- Holds a Ø6 × 2 disc magnet, magnetised across, on the end of a Ø2 stainless rod. A chip on the axis reads the rod's angle from it.
- Datum: the surface of the board with that chip; distances away from it.
- The magnet's face belongs at 2.0. The rod ends at 4.3 and has 3.6 mm of M2 thread. The gap must be adjustable at assembly, and the holder removable.
- A second board at 4 to 5 has a Ø10.4 hole and must lift off over the holder.
- At 6.35 a second magnetic code begins, with its tracks at radius 11.24. The disc magnet must not disturb it.
- On the axis, a turning recess of Ø4.5 runs from 6.35 to 7.85.
- 83 rpm, dry. 3,000 a year.

The magnet has to be strong toward its chip and weak toward the other code, so the holder is also a shield. It is a cup of free-cutting steel, turned and nickel-plated, open only toward the chip. I estimate 50 mT at the chip and 1 mT at the code tracks, to be measured.

The cup is Ø9.4, which lets the second board pass with 0.5 all round. Wall and floor are 0.8. The magnet is bonded in a Ø6.1 seat only 0.4 deep; from there toward the chip the bore widens to Ø7.8. The 0.9 gap stops the steel from short-circuiting the magnet at its edge.

A Ø3.7 stem with an M2 thread screws onto the rod, which sets the gap, and low-strength threadlocker keeps it there. The stem ends at 7.4, inside the turning recess, with 0.4 round it and 0.45 before its floor.

The part in OpenSCAD (millimetres):

```openscad
// Magnet holder. z = 0 is the cup's mouth, level with the magnet's face and 2.0 from the board; z points away from the board.

$fn = 96;

BREAK = 0.2;
BOND = 0.05;
M2 = 2;
ROD_D = M2;
DISC_MAGNET = [6, 2];
HOLDER_D = 9.4;
HOLDER_BORE = 7.8;
HOLDER_SEAT = 0.4;
HOLDER_FLOOR = 0.8;
HOLDER_STEM_D = 3.7;
HOLDER_L = 5.4;

DISC_SEAT_D = DISC_MAGNET[0] + 2 * BOND;
CUP_L = DISC_MAGNET[1] + HOLDER_FLOOR;

// A closed half section as [radius, z]
MAGNET_HOLDER = [
    [HOLDER_D / 2, 0],
    [HOLDER_D / 2, CUP_L - BREAK],
    [HOLDER_D / 2 - BREAK, CUP_L],
    [HOLDER_STEM_D / 2, CUP_L],
    [HOLDER_STEM_D / 2, HOLDER_L],
    [ROD_D / 2, HOLDER_L],
    [ROD_D / 2, DISC_MAGNET[1]],
    [DISC_SEAT_D / 2, DISC_MAGNET[1]],
    [DISC_SEAT_D / 2, DISC_MAGNET[1] - HOLDER_SEAT],
    [HOLDER_BORE / 2, DISC_MAGNET[1] - HOLDER_SEAT],
    [HOLDER_BORE / 2, BREAK],
    [HOLDER_BORE / 2 + BREAK, 0]
];

module holder() {
    rotate_extrude()
        polygon(MAGNET_HOLDER);
}

holder();
```
